Behind a robot's shoulder motor the cable bundle turns from the turret into the motor's hollow shaft. This opening needs closing.

- Neighbour: the as-cast end of a round housing, 310 mm in diameter, with a 250 mm opening. Six M5 threads sit evenly on a 274 mm circle.
- The bundle is 29 mm thick and crosses with its middle 38 mm outside that end face. It twists as the arm swings and must not be pinched.
- Weld spatter lands on the outside; people lean on it and lift it by hand. No other load.
- It comes off for service of the plugs and of two grease ports.
- 300 a year, with a tool that stays simple.

The bundle's far side lies 38 + 14.5 = 52.5 mm out, so the inside must be deeper than that. I make the dome 68 mm high with a 3 mm wall, which leaves 65 mm inside and 12.5 mm of clearance.

The clearance is there for someone who leans on the cover. The flat of the roof is about 190 mm across, and 3 mm of PC-ABS (2300 MPa) has a plate stiffness of about 6000 N mm. A lean of 250 N on its middle bends it 250 × 95² / (16π × 6000) = 7.5 mm by the plate formula, and still over 4 mm when the roof's stretching is counted. A dome of 58 mm has only 2.5 mm to give, so its roof pinches the bundle. At 68 mm, 12.5 − 7.5 = 5 mm is left even by the plate formula.

A round dome closes a round opening and draws straight out of a two-plate mould. Its sides lean about 2.6°, from 250 mm inside at the mouth to 244 near the roof. The roof's edge has a 30 mm radius outside and 27 inside, so the wall stays even and a knock has no corner to crack.

The flange is 4 mm thick and 296 mm across, inside the housing's edge. It has six 5.5 mm holes for the threads given. A 1.5 mm fillet joins it to the dome.

PC-ABS of grade V0 is tough enough for hands and does not keep burning when spatter lands on it. A spun metal cover would need painting and dents.

The part in build123d (millimetres):

```python
"""Shoulder motor cover."""

import math
from typing import NamedTuple
from build123d import *

CLEARANCE = {3: 3.4, 4: 4.5, 5: 5.5, 6: 6.6, 8: 9, 10: 11, 12: 13.5, 16: 17.5}
COUNTERBORE = {3: 6.5, 4: 8.5, 5: 9.5, 6: 11, 8: 15, 10: 18, 12: 20}
DOWN = (Align.CENTER, Align.CENTER, Align.MAX)
MIDDLE = ((0, 0),)


class Bolts(NamedTuple):
    """A pattern of screws: the thread, and the places on the face that they enter."""
    m: int
    spots: tuple


def polar(radius, degrees):
    return radius * math.cos(math.radians(degrees)), radius * math.sin(math.radians(degrees))


def bolt_circle(m, pcd, count, start=None):
    start = 180 / count if start is None else start
    return Bolts(m, tuple(polar(pcd / 2, start + k * 360 / count) for k in range(count)))


def on_z(z, x=0, y=0, way=1):
    return Plane((x, y, z), x_dir=(1, 0, 0), z_dir=(0, 0, way)).location


def outline(corners, at=Location()):
    """A sketch through corners (u, v) or (u, v, radius), on the face at."""
    with BuildSketch() as sketch:
        Polygon(*[c[:2] for c in corners], align=None)
        for u, v, radius in (c for c in corners if len(c) == 3):
            fillet(sketch.vertices().sort_by_distance((u, v, 0))[0], radius)
    face = sketch.face()
    return at * (face if face.normal_at().Z > 0 else -face)


def chamfered(profile, edge):
    """A half section with its square outer corners broken."""
    turn = sum(a[0] * b[1] - a[1] * b[0] for a, b in zip(profile, profile[1:] + profile[:1]))
    out = []
    for before, here, after in zip(profile[-1:] + profile[:-1], profile, profile[1:] + profile[:1]):
        a, b = Vector(before[:2]) - Vector(here[:2]), Vector(after[:2]) - Vector(here[:2])
        if len(here) == 2 and here[0] and abs(a.dot(b)) < 1e-9 and b.cross(a).Z * turn > 0 and min(a.length, b.length) > 2.5 * edge:
            out += [tuple(Vector(here) + side.normalized() * edge)[:2] for side in (a, b)]
        else:
            out.append(here)
    return out


def turned(profile, at=Location(), edge=0, mode=Mode.ADD):
    """Revolves a half section of (diameter, z) corners about the z of at."""
    half = [(c[0] / 2, *c[1:]) for c in profile]
    section = outline(chamfered(half, edge) if edge else half, at * Plane.XZ.location)
    return revolve(section, Axis(at), mode=mode)


def drill(at, d, depth, spots=MIDDLE):
    with Locations(*(at * Pos(s) for s in spots)):
        Cylinder(d / 2, depth, align=DOWN, mode=Mode.SUBTRACT)


def clear(at, bolts, depth, sunk=0):
    """Clearance holes, counterbored by sunk."""
    drill(at, CLEARANCE[bolts.m], depth, bolts.spots)
    if sunk:
        drill(at, COUNTERBORE[bolts.m], sunk, bolts.spots)


BARREL_MOUTH_D = 250
SHOULDER_COVER_SCREWS = bolt_circle(5, 274, 6)
COVER_WALL, COVER_FLANGE_T, COVER_FILLET = 3, 4, 1.5  # the fillet: half the wall, where the dome meets the flange
flange = 296
mouth = BARREL_MOUTH_D
height = 68  # the roof bends up to 7.5 under a lean, and must not reach the bundle
radius = 30
bolts = SHOULDER_COVER_SCREWS

with BuildPart() as cover:
    turned([(mouth, 0), (flange, 0), (flange, COVER_FLANGE_T, 2), (mouth + 2 * COVER_WALL, COVER_FLANGE_T, COVER_FILLET), (mouth, height, radius), (0, height), (0, height - COVER_WALL),
            (mouth - 2 * COVER_WALL, height - COVER_WALL, radius - COVER_WALL)])
    clear(on_z(COVER_FLANGE_T), bolts, COVER_FLANGE_T)

result = cover.part
```
